This shaft carries and turns the bobbin of a hand-cranked coil winder. Measure along it from the middle of the frame. It runs in two reamed 10 mm bores whose outer faces lie at ±46.5 mm. A driving pinion, 18 mm long with a 10 mm bore, sits outside the + face; its 3 mm cross hole is at +60.65. A 10 mm long collar sits outside the − face, cross-drilled 3 mm at −51.65. A 16 mm belt pulley with a set screw ends at −78.5.

Beyond the pinion, from +64.65, come a clamping cone, a bobbin up to 80 mm long, a second cone and a 10 mm long M10 × 1.5 nut. The bobbin's ends stand up to 19.4 mm from each cone's back. The cones and the nut come off over the free end by hand. Speed is up to 800 r/min, oiled. The free end may take a 100 N sideways knock. 5,000 a year.

The bores set the diameter: 9.95 mm gives 0.05 mm of running clearance. Cones, longest bobbin and nut need 64.65 + 2 × 19.4 + 80 + 10 = 193 mm, so the M10 thread runs from 105 to 201.5 mm. A plain 7.5 mm tip, 6 mm long, guides the nut on. The other end stops flush with the pulley, for 286 mm in all.

I turn it from C45 bar and grind the journals. One diameter from the pulley to the thread keeps that simple. Two 3 mm cross holes take the pins of pinion and collar.

The knock is worst at the pinion's hole, 141 mm from the end of the thread. There 14.1 N m acts on about 52 mm³ if the hole lies in line with the force, giving 270 MPa. Drawn C45 yields at about 500 MPa. The thread's core sees about 180 MPa.

CAD program (CadQuery, mm):

```python
"""Spindle."""

import math

import cadquery as cq

FACE = 46.5
BORE, SHAFT, PIN, EDGE = 10, 9.95, 3, 0.5
FLOAT = 0.3  # end float
HUB_X = FACE + FLOAT / 2
PINION_PIN = 14
COLLAR_L = 10
COLLAR_AT = -60
SPINDLE_X0, SPINDLE_X1, THREAD_X, TIP_D, TIP_L = -78.5, 207.5, 105, 7.5, 6
THREAD = 10


def turned(*corners):
    """An outline of (radius, z) revolved about z."""
    return cq.Workplane("XZ").polyline(corners).close().revolve(360, (0, 0, 0), (0, 1, 0))


def radial(z, angle=0):
    """A place on a round piece whose z axis points outward."""
    a = math.radians(angle)
    return cq.Workplane(cq.Plane(origin=(0, 0, z), xDir=(0, 0, -1), normal=(math.cos(a), math.sin(a), 0)))


r, tip, end = SHAFT / 2, TIP_D / 2, SPINDLE_X1 - TIP_L
spindle = turned((0, SPINDLE_X0), (r - EDGE, SPINDLE_X0), (r, SPINDLE_X0 + EDGE), (r, THREAD_X), (THREAD / 2, THREAD_X), (THREAD / 2, end - THREAD / 2 + tip),
                 (tip, end), (tip, SPINDLE_X1 - EDGE), (tip - EDGE, SPINDLE_X1), (0, SPINDLE_X1))
for place in (radial(HUB_X + PINION_PIN), radial(-HUB_X - COLLAR_L / 2, COLLAR_AT)):
    spindle = spindle.cut(place.circle(PIN / 2).extrude(BORE / 2, both=True))

result = spindle
```
